A small tilting dividing table needs the part that stands on the milling machine's table and carries the tilting head, 1,500 a year. Two 16 mm keys and two M14 bolts hold it along one 16 mm T-slot, while the head hangs on an axis 83 mm above the sole and measures 154 mm over its two 51 mm trunnion rings. Each 24.96 mm journal runs 18.5 mm out from its ring, and a 51 mm disc pinches the cheek against that ring with 7.5 kN; this part holds the left journal, a separate cheek on its right side holds the other, and together they resist 59 N m about the axis. From flat to upright, the head's lower front edge sweeps a 56 mm radius and its underside, 28 mm from the axis, must meet an adjustable stop at each end, among chips and coolant.

The head has to go in between two cheeks, so only the left one is cast in one piece with the floor. The right side ends in a joint face, ground to leave the head 0.03 mm of side play.

Grey iron, sand-cast and stress-relieved before milling, suits the hollow, heavy shape. The cheek is 19 mm thick, 0.5 mm more than the journal's length, so the disc pinches the cheek before it can touch the journal. The floor is 23 mm thick and stays 4 mm under the swinging head. Two hollows 12 mm deep in the sole save about 92 × 108 × 12 mm of iron, or over 0.8 kg.

The bolts stand 44 and 82 mm behind the tilt axis. The nearer one's 30 mm seat therefore starts 29 mm behind it, just clear of the upright head. Two lugs take M8 stop screws, one vertical for flat and one horizontal for upright.

CAD program (build123d, mm):

```python
"""Base."""

from math import acos, degrees, radians, tan
from build123d import *

DRAFT = 1
CAST_R = 3
CAST_EDGE = 1.5
EDGE = 0.5
POINT = tan(radians(20)) / 2  # a 140 degree drill's point, per mm of diameter
PITCH = {4: 0.7, 5: 0.8, 6: 1, 8: 1.25, 10: 1.5}
RIVET_D = 2.5
RIVET_DEPTH = 6.5
HALF_SPAN, CHEEK_T, FLOOR = 77, 19, 23
HALF_DEPTH = 74.5
SIDE_PLAY = 0.03  # between trunnion ring and loose cheek: the base's joint face is ground to suit the head
OUTER, JOINT_X = HALF_SPAN + CHEEK_T, HALF_SPAN + SIDE_PLAY
AXIS_Y, AXIS_Z, CROWN_R, SHOULDER, CHEEK_EDGE = -22, 83, 26, 26, 1
FIXED_HEEL = 66
KEYWAY_X, KEYWAY_W, KEYWAY_DEPTH = 10, 16, 3.5  # takes 16 mm locating keys
DISH_X, DISH_R, DISH_FLAT, DISH_DEPTH = -6, 32, 5, 6.5  # seat for a strap clamp
RIB_AT, RIB_SIZE = (57, -34), (12, 34, 3)
TENONS_Y = (-35, 41)
TENON_TAP = 11
REAR_SEAT_DEPTH = 5  # the rear key lies deeper, so that the hold-down bolts' T-nuts pass under it
BOLT_Y, BOLT_SLOT, BOLT_SEAT = 60, 18, (30, 2)  # M14 hold-down bolt of a 16 mm T-slot
MID_BOLT_Y, MID_BOLT_HOLE = 22, 16  # second M14 bolt, just behind the upright head
RELIEFS, RELIEF_Y, RELIEF_L, RELIEF_DEPTH = ((-44, 68), (38, 24)), 8, 108, 12  # middle and width of the sole's hollows
LEVEL_LUG_AT = (56, 54)
LEVEL_LUG = (20, 20, 21)
LEVEL_TAP = 17
UPRIGHT_LUG_AT = (38, 19)
UPRIGHT_LUG = (22, 18, 28)
UPRIGHT_Z = 42
JOINT_Z = 13.5
JOINT_SCREWS_Y = (-56, 0, 56)
DOWELS_Y = (-28, 28)
JOINT_TAP = 18
DOWEL_D = 6
DOWEL_DEPTH = 12
PLATE_AT = (7.5, 28.5)
PLATE_RIVETS = 54
POINTER_W = 12
POINTER_RIVET = 12
TRUNNION_D = 25
BOTTOM = -55
TRUNNION_Z = -27
UP = (Align.CENTER, Align.CENTER, Align.MIN)


def drill_depth(size, tapped):
    return tapped + 4 * PITCH[size]


def turned(*corners):
    """A body of revolution about Z from (diameter, z) corners; a third number chamfers the corner."""
    with BuildPart() as body:
        with BuildSketch(Plane.XZ) as section:
            Polygon(*[(c[0] / 2, c[1]) for c in corners], align=None)
            for d, z, size in (c for c in corners if len(c) == 3):
                chamfer(section.vertices().sort_by_distance((d / 2, z))[0], size)
        revolve(axis=Axis.Z)
    return body.part


def drilled(d, depth):
    """A blind hole with its drill point, from z = 0 down."""
    return turned((0, 0), (d, 0), (d, -depth), (0, -depth - POINT * d))


def tapped(size, depth):
    """A blind thread over its tap drill, from z = 0 down."""
    core, deep = size - PITCH[size], drill_depth(size, depth)
    return turned((0, 0), (size, 0), (size, -depth), (core, -depth), (core, -deep), (0, -deep - POINT * core))


def level_faces(part, z):
    return part.faces().filter_by(Plane.XY).filter_by_position(Axis.Z, z - 0.01, z + 0.01)


def crown_point(y, z, side):
    """Where a cheek's edge from (y, z) runs into the crown."""
    reach = Vector(y - AXIS_Y, z - AXIS_Z)
    return Vector(AXIS_Y, AXIS_Z) + reach.normalized().rotate(Axis.Z, side * degrees(acos(CROWN_R / reach.length))) * CROWN_R


def cheek_outline(heel, bottom):
    """A cheek seen along the tilt axis."""
    foot, toe = HALF_DEPTH, HALF_DEPTH - (SHOULDER - bottom) * tan(radians(DRAFT))
    front, rear = crown_point(-toe, SHOULDER, -1), crown_point(heel, SHOULDER, 1)
    with BuildSketch() as outline:
        with BuildLine():
            Polyline(front, (-toe, SHOULDER), (-foot, bottom), (foot, bottom), (toe, SHOULDER), (heel, SHOULDER), rear)
            ThreePointArc(rear, (AXIS_Y, AXIS_Z + CROWN_R), front)
        make_face()
        fillet(outline.vertices().filter_by_position(Axis.Y, SHOULDER - 1, SHOULDER + 1), CAST_R + 1)
    return outline.sketch


def dish():
    """The hollow in the floor's front edge."""
    low, middle = FLOOR - DISH_DEPTH, ((DISH_FLAT + DISH_R) / 2, FLOOR - DISH_DEPTH / 2)
    with BuildPart() as hollow:
        with BuildSketch(Plane.XZ):
            with BuildLine():
                Polyline((DISH_R, FLOOR), (DISH_R, SHOULDER), (0, SHOULDER), (0, low), (DISH_FLAT, low))
                TangentArc((DISH_FLAT, low), middle, tangent=(1, 0))
                TangentArc((DISH_R, FLOOR), middle, tangent=(-1, 0))
            make_face()
        revolve(axis=Axis.Z)
    return Pos(DISH_X, -HALF_DEPTH) * hollow.part


def cast_floor(end, stock=0):
    """The base's floor with its dish, rib, stop lugs and bolt slot; stock is added under it and where the stops' nuts bear."""
    with BuildPart() as floor:
        with BuildSketch(Plane.YZ.offset(-HALF_SPAN - EDGE)) as section:
            with Locations((0, -stock)):
                Trapezoid(2 * HALF_DEPTH, FLOOR + stock, 90 - DRAFT, align=(Align.CENTER, Align.MIN))
            fillet(section.vertices().group_by(Axis.Y)[-1], CAST_EDGE)
        extrude(amount=HALF_SPAN + EDGE + end)
        add(dish(), mode=Mode.SUBTRACT)
        for at, (width, length, height) in (
                (RIB_AT, RIB_SIZE), (LEVEL_LUG_AT, Vector(LEVEL_LUG) + (0, 0, stock)),
                (Vector(UPRIGHT_LUG_AT) + (0, CAST_R / 2), Vector(UPRIGHT_LUG) + (0, CAST_R, 0))):
            with BuildSketch(Plane.XY.offset(FLOOR)), Locations(at):
                RectangleRounded(width, length, CAST_R)
            extrude(amount=height, taper=2 * DRAFT)
        fillet([e for wire in floor.faces().filter_by(Plane.XY).sort_by(SortBy.AREA)[-2].inner_wires() for e in wire.edges()], 2)
        with BuildSketch(Plane.XY.offset(FLOOR)):
            SlotCenterPoint((KEYWAY_X, HALF_DEPTH), (KEYWAY_X, BOLT_Y), BOLT_SLOT)
        extrude(amount=-FLOOR - stock, taper=DRAFT, mode=Mode.SUBTRACT)
    return floor.part


STOP_Z = AXIS_Z - TRUNNION_Z + BOTTOM
LEVEL_SEAT = Pos(*LEVEL_LUG_AT, FLOOR + LEVEL_LUG[2])
UPRIGHT_SEAT = Pos(UPRIGHT_LUG_AT[0], UPRIGHT_LUG_AT[1] + UPRIGHT_LUG[1] / 2, UPRIGHT_Z) * Rot(-90, 0, 0)
STOP_FOOT, NUT_FLAT = FLOOR + CAST_R, UPRIGHT_LUG[0] / 2 - CAST_EDGE
NUT_FACE = [(UPRIGHT_SEAT.position.X + x, UPRIGHT_SEAT.position.Y + y) for x, y in (
    (-UPRIGHT_LUG[0], 7), (-NUT_FLAT - CAST_R, -CAST_R), (-NUT_FLAT, 0), (NUT_FLAT, 0), (NUT_FLAT + CAST_R, -CAST_R), (UPRIGHT_LUG[0], 7))]
SLOT_RIMS = ((BOLT_SEAT[0], FLOOR), (BOLT_SLOT, FLOOR - BOLT_SEAT[1]))  # width and height of the chamfered edges round the rear bolt
TENON_SEATS = [Pos(KEYWAY_X, y, z) * Rot(180, 0, 0) for y, z in zip(TENONS_Y, (KEYWAY_DEPTH, REAR_SEAT_DEPTH))]
OUTSIDE = Plane((-OUTER, *PLATE_AT), x_dir=(0, -1, 0), z_dir=(-1, 0, 0)).location
CROWN = Plane((-HALF_SPAN - POINTER_W / 2, AXIS_Y, AXIS_Z), x_dir=(0, 0, 1), z_dir=(-1, 0, 0)).location
PLATE_HOLES = [Pos(side * PLATE_RIVETS / 2, 0) for side in (-1, 1)]
POINTER_HOLES = [Rot(0, 0, side * POINTER_RIVET) * Pos(CROWN_R, 0) * Rot(0, 90, 0) for side in (-1, 1)]
BASE_RIVETS = [OUTSIDE * p for p in PLATE_HOLES] + [CROWN * p for p in POINTER_HOLES]


def sole_hollows(stock=0):
    with BuildPart() as hollows:
        with BuildSketch(Plane.XY.offset(RELIEF_DEPTH)):
            for x, width in RELIEFS:
                with Locations((x, RELIEF_Y)):
                    RectangleRounded(width, RELIEF_L, 2 * CAST_R)
        extrude(amount=RELIEF_DEPTH + stock, dir=(0, 0, -1), taper=-2 * DRAFT)
        fillet(hollows.edges().group_by(Axis.Z)[-1], CAST_R)
    return hollows.part


with BuildPart() as base:
    extrude(Plane.YZ.offset(-OUTER) * cheek_outline(FIXED_HEEL, 0), CHEEK_T, dir=(1, 0, 0))
    chamfer(base.faces().sort_by(Axis.X)[0].edges(), CHEEK_EDGE)
    chamfer(base.faces().sort_by(Axis.X)[-1].edges(), EDGE)
    add(cast_floor(JOINT_X))
    add(sole_hollows(), mode=Mode.SUBTRACT)
    with BuildSketch(Plane.XY.offset(STOP_FOOT)):
        Polygon(*NUT_FACE, align=None)
    extrude(amount=STOP_Z, dir=(0, 0, 1), mode=Mode.SUBTRACT)
    chamfer(level_faces(base, FLOOR + UPRIGHT_LUG[2]).edges().sort_by(Axis.Y)[-1], EDGE)
    with Locations(UPRIGHT_SEAT):
        Hole(8 / 2, UPRIGHT_LUG[1])
    with Locations(LEVEL_SEAT):
        add(tapped(8, LEVEL_TAP), mode=Mode.SUBTRACT)
    with Locations((KEYWAY_X, 0)):
        Box(KEYWAY_W, 2 * HALF_DEPTH, KEYWAY_DEPTH, align=UP, mode=Mode.SUBTRACT)
    sole, joint = level_faces(base, 0), base.faces().sort_by(Axis.X)[-1]
    chamfer((sole.edges() + joint.edges()).filter_by_position(Axis.X, CHEEK_T / 2 - OUTER, OUTER), EDGE)
    with BuildSketch(Plane.XY.offset(FLOOR)):
        SlotCenterPoint((KEYWAY_X, HALF_DEPTH), (KEYWAY_X, BOLT_Y), BOLT_SEAT[0])
    extrude(amount=-BOLT_SEAT[1], mode=Mode.SUBTRACT)
    for width, z in SLOT_RIMS:
        with BuildSketch(Plane.XY.offset(z)):
            SlotCenterPoint((KEYWAY_X, HALF_DEPTH), (KEYWAY_X, BOLT_Y), width + 2 * EDGE)
        extrude(amount=-2 * EDGE, taper=45, mode=Mode.SUBTRACT)
    with Locations((KEYWAY_X, MID_BOLT_Y, FLOOR)):
        CounterBoreHole(MID_BOLT_HOLE / 2, BOLT_SEAT[0] / 2, BOLT_SEAT[1], FLOOR)
    with Locations((KEYWAY_X, TENONS_Y[1])):
        Box(KEYWAY_W, BOLT_Y - MID_BOLT_Y, REAR_SEAT_DEPTH, align=UP, mode=Mode.SUBTRACT)
    with Locations(*TENON_SEATS):
        add(tapped(6, TENON_TAP), mode=Mode.SUBTRACT)
    with Locations(Plane.YZ.offset(-HALF_SPAN)), Locations((AXIS_Y, AXIS_Z)):
        Hole(TRUNNION_D / 2, CHEEK_T)
    with Locations(Plane.YZ.offset(JOINT_X)):
        with Locations(*[(y, JOINT_Z) for y in JOINT_SCREWS_Y]):
            add(tapped(8, JOINT_TAP), mode=Mode.SUBTRACT)
        with Locations(*[(y, JOINT_Z) for y in DOWELS_Y]):
            add(drilled(DOWEL_D, DOWEL_DEPTH), mode=Mode.SUBTRACT)
    with Locations(*BASE_RIVETS):
        add(drilled(RIVET_D, RIVET_DEPTH), mode=Mode.SUBTRACT)

result = base.part
```
